Please draw the piece that the user's eye comes up to on a brass telescope. The datum is the rear face of the eyepiece's 39 mm flange; distances run towards the eye.

An M28 × 0.75 external thread stands 7 mm out of the flange, followed by a 26.5 mm tail that ends at 12 mm and holds the last lens and its ring. Your piece must tighten on the flange and never touch that tail.

The light leaves in a cone about 24 degrees wide and crosses, some 2 mm thick, at 30 to 33 mm. The pupil has to get there, so stay at least 8 mm short of it, and don't clip the cone. Side light should be kept off the lens. Faces will touch the rim, so no sharp edges. It is unscrewed now and then to clean the lens. 500 a year, on show.

The eye's place fixes the length. With the light crossing at 30 mm or more, a rim at 19 mm leaves at least 11 mm for brow and lashes.

The front bore has the M28 thread and is 12.5 mm deep. The lens cell's tail ends at 12 mm, so the eyecup seats on the flange with 0.5 mm to spare and can be removed for cleaning without disturbing the lens.

A 14 mm opening then shades the lens from the side. The cone of light is about 10 mm wide there, so nothing is clipped. From the opening the inside flares to 34 mm at the rim, to make room for the eye.

Outside, a 34 mm waist leaves about 3 mm of wall over the thread. The rim is 42 mm across and 8 mm long, with 2 mm radii where the face touches it. The whole piece is turned from C360 brass bar, polished and lacquered.

The model, in OpenSCAD:

```openscad
// Eyecup.

$fn = 96;

FINE = 0.75;
EYECUP_M = 28;
BEVEL = 1.5;
FLANGE_L = 5;
EYECUP_D = 42;
EYECUP_L = 19;
EYECUP_WAIST_D = 34;
EYECUP_RIM = 8;
EYECUP_R = 2;
PEEP_D = 14;
EYE_LENS_Z = 13;  // where the ring bears on the last lens, from the flange's front face
LOCK_L = 4;
EYECUP_THREAD = 7;
EYECUP_FLOOR = EYE_LENS_Z + LOCK_L - FLANGE_L + 0.5;  // the eyecup seats on the flange, clear of lens and ring
RELIEF = 1.5;
eps = 0.01;

module rod(d, z0, z1) {
    translate([0, 0, z0]) cylinder(d = d, h = z1 - z0);
}

module cone(d0, z0, d1, z1) {
    translate([0, 0, z0]) cylinder(d1 = d0, d2 = d1, h = z1 - z0);
}

module cup_profile() {
    offset(r = -BEVEL) offset(delta = BEVEL) {
        translate([-EYECUP_WAIST_D / 2, 0])
            square([EYECUP_WAIST_D, EYECUP_L]);
        offset(r = EYECUP_R) offset(delta = -EYECUP_R)
            translate([-EYECUP_D / 2, EYECUP_L - EYECUP_RIM])
                square([EYECUP_D, EYECUP_RIM]);
    }
}

module cup() {
    rotate_extrude()
        intersection() {
            cup_profile();
            translate([0, -1]) square([EYECUP_D, EYECUP_L + 2]);
        }
}

difference() {
    cup();

    // The thread at its major diameter, with relief.
    rod(EYECUP_M, -eps, EYECUP_THREAD + RELIEF);
    rod(EYECUP_M + 0.2, EYECUP_THREAD, EYECUP_THREAD + RELIEF);

    rod(EYECUP_M - FINE, -eps, EYECUP_FLOOR);
    rod(PEEP_D, -eps, EYECUP_L + eps);
    cone(PEEP_D, EYECUP_FLOOR + 1, EYECUP_WAIST_D, EYECUP_L);
    rod(EYECUP_WAIST_D, EYECUP_L, EYECUP_L + eps);
}
```
